A water tank for a cutting table needs the longer piece of each side wall, 120 a year, holding water 0.7 m deep in wet garnet. Measured from the end wall and the floor plate's top, it stands on that plate, meets the shorter wall piece at 2314 mm, and is backed outside by 70 mm square posts centred at 35, 774, 1544 and 2314 mm, whose tops are at 694 mm. The tank's edge is at 744 mm and must cover the posts; a splash guard attaches flush with their outer faces at 721 mm height, at 35, 774, 1564 and 2294 mm along.

The wall spans up to 700 mm between post faces. At the foot, water presses 0.0069 N/mm², so a 6 mm S235 plate sees 0.0069 × 700² / 12 / 6 = 47 MPa even without help from the floor. At 3 mm it would be 188 MPa, with a bulge of about 8 mm.

The plate is laser-cut and folded twice. The first fold carries the rim out over the posts; the second turns a 50 mm lip down to their tops, flush with their outer faces. This stiffens the free edge and roofs the open posts without another welded strip. Inside bend radius is 8 mm.

Four M5 threads in the lip take the splash guard. The last two sit 20 mm off the post centres, which keeps the end one clear of the butt weld at 2314 mm.

The model, in build123d:

```python
"""Long side wall; y from the middle of the tank, with the end wall at y = -1929, and z from the floor plate's top."""

import math
from build123d import *

TANK_FRONT = 30
TANK_REAR = 3900
RIM_Z = 950
LIP_Z = 900
FLOOR_Z = 200
PLATE, PLATE_BEND = 6, 8
POST = 70
POST_PITCH = 770
INSIDE_L = TANK_REAR - TANK_FRONT - 2 * PLATE
POST_AT = [s * v for s in (-1, 1) for v in (POST_PITCH / 2, 1.5 * POST_PITCH, (INSIDE_L - POST) / 2)]
POST_AT.sort()
SEAM_AT = POST_AT[3]  # the side walls are butt welded behind a post
GUARD_AT = [v - math.copysign(20, v) if abs(v) == SEAM_AT else v for v in POST_AT]
GUARD_SCREW_Z = 927
X, Y, Z = Vector(1, 0, 0), Vector(0, 1, 0), Vector(0, 0, 1)
CUT = Mode.SUBTRACT


def at(point, up=Z, along=None):
    return Location(Plane(point, along, up) if along is not None else Plane(point, z_dir=up))


def studs(points, way, d, length, mode=Mode.ADD):
    with Locations(*[at(p, way) for p in points]):
        Cylinder(d / 2, length, align=(Align.CENTER, Align.CENTER, Align.MIN), mode=mode)


def holes(points, way, d, length):
    studs(points, way, d, length, CUT)


def outline(points, radii=0, plane=Plane.XY):
    """A polygon with a radius at each corner."""
    radii = radii if isinstance(radii, list) else [radii] * len(points)
    if sum(a[0] * b[1] - a[1] * b[0] for a, b in zip(points, points[1:] + points[:1])) < 0:
        points, radii = points[::-1], radii[::-1]
    with BuildSketch(plane) as sketch:
        add(Face(Wire.make_polygon(points)))
        for point, radius in zip(points, radii):
            if radius:
                fillet(sketch.vertices().sort_by_distance((*point, 0))[0], radius)
    return sketch.sketch


def folded(points, t, r, plane=Plane.XY):
    """The section of a bent sheet: one face runs through the points, and the metal lies to their left."""
    ways = [(Vector(b) - Vector(a)).normalized() for a, b in zip(points, points[1:])]
    sides = [Z.cross(w) for w in ways]
    shifts = [sides[0], *((a + b) / (1 + a.dot(b)) for a, b in zip(sides, sides[1:])), sides[-1]]
    other = [tuple(Vector(p) + s * t)[:2] for p, s in zip(points, shifts)]
    left = [a.cross(b).Z > 0 for a, b in zip(ways, ways[1:])]
    return outline(points + other[::-1], [0, *(r + t * k for k in left), 0, 0, *(r + t * (not k) for k in left[::-1]), 0], plane)


start = -INSIDE_L / 2
end = SEAM_AT

foot = FLOOR_Z + PLATE
with BuildPart() as part:
    path = [(POST, LIP_Z - foot), (POST, RIM_Z - foot), (-PLATE, RIM_Z - foot), (-PLATE, 0)]
    extrude(folded(path, PLATE, PLATE_BEND, Plane.XZ.offset(-start)), end - start, Y)
    holes([(POST, y, GUARD_SCREW_Z - foot) for y in GUARD_AT if start < y < end], -X, 5, PLATE)

result = part.part
```
